Welding current, 400 A, returns from a rotating collector through two carbon half rings. I need the fixed plate that holds these and keeps them electrically apart from the steel housing. It covers a 165 mm opening in the housing's rear wall, which has four M6 threads on a 188 mm circle at 45 degrees. The half rings run from 48 to 73 mm radius. Each is guided by two shoulder screws with M6 threads 11 mm long, four in all on a 121 mm circle at 45 degrees, with a 45 N spring round each. An M16 return stud with 30 mm washers sits 60.5 mm from the centre at 180 degrees, and an 8 mm copper pigtail comes through at 90 and at 270 degrees on the same radius. A purge hose passes through the middle, from a 50 mm bore. Nothing may reach beyond 280 mm diameter, because a motor lies beside it. Quantity: 20 a year.

The plate must insulate, hold threads and stay stiff against 180 N of spring force. Phenolic laminate does all three, and at 20 a year it is milled from sheet, with no mould to pay for.

The disc is 210 mm across, which leaves 11 mm outside the fixing circle. It is 12.7 mm thick, so the shoulder screws' 11 mm threads find their full length.

The return stud goes through a 17.5 mm hole. Its washers reach 75.5 mm from the centre, and the housing's steel starts at 82.5 mm, so 7 mm of plate remains between live metal and housing. The pigtail holes are 10 mm, for 8 mm copper. The centre is open to 50 mm, the same as the bore behind it, so the plate doesn't narrow the hose's way.

CAD program (build123d, mm):

```python
"""Brush plate."""

import math
from build123d import *

T13 = 12.7
CLEAR = {3: 3.4, 4: 4.5, 5: 5.5, 6: 6.6, 8: 9, 10: 11, 12: 13.5, 14: 15.5, 16: 17.5, 20: 22}
BASE, TOP = (Align.CENTER, Align.CENTER, Align.MIN), (Align.CENTER, Align.CENTER, Align.MAX)
FLIP = Rot(180, 0, 0)


def polar(radius, angle):
    return radius * math.cos(math.radians(angle)), radius * math.sin(math.radians(angle))


def circle(count, d, start=0, centre=(0, 0)):
    return [(centre[0] + u, centre[1] + v) for u, v in (polar(d / 2, start + 360 * k / count) for k in range(count))]


def grid(us, vs):
    return [(u, v) for u in us for v in vs]


SPINDLE_BORE = 50
BRUSH_IN = 48
BRUSH_OUT = 73
BRUSH_PLATE_D = 210
BRUSH_R = (BRUSH_IN + BRUSH_OUT) / 2
BRUSH_PINS, BRUSH_PLATE_SCREWS, RETURN_STUD = circle(4, 2 * BRUSH_R, 45), circle(4, 188, 45), (-BRUSH_R, 0)
PIGTAIL_HOLES = grid([0], (-BRUSH_R, BRUSH_R))
PIGTAIL_D = 8


def on(points, z=0):
    return [Pos(u, v, z) for u, v in points]


def drill(places, d, depth, point=False):
    with Locations(places):
        Cylinder(d / 2, depth, align=TOP, mode=Mode.SUBTRACT)
    if point:
        with Locations([place * Pos(0, 0, -depth) * FLIP for place in places]):
            Cone(d / 2, 0, d / 2 / math.tan(math.radians(59)), align=BASE, mode=Mode.SUBTRACT)


with BuildPart() as part:
    Cylinder(BRUSH_PLATE_D / 2, T13, align=BASE)
    drill(on([(0, 0)], T13), SPINDLE_BORE, T13)  # for the purge hose
    drill(on(BRUSH_PINS, T13), 6, T13)
    drill(on(PIGTAIL_HOLES, T13), PIGTAIL_D + 2, T13)
    drill(on(BRUSH_PLATE_SCREWS, T13), CLEAR[6], T13)
    drill(on([RETURN_STUD], T13), CLEAR[16], T13)

result = part.part
```
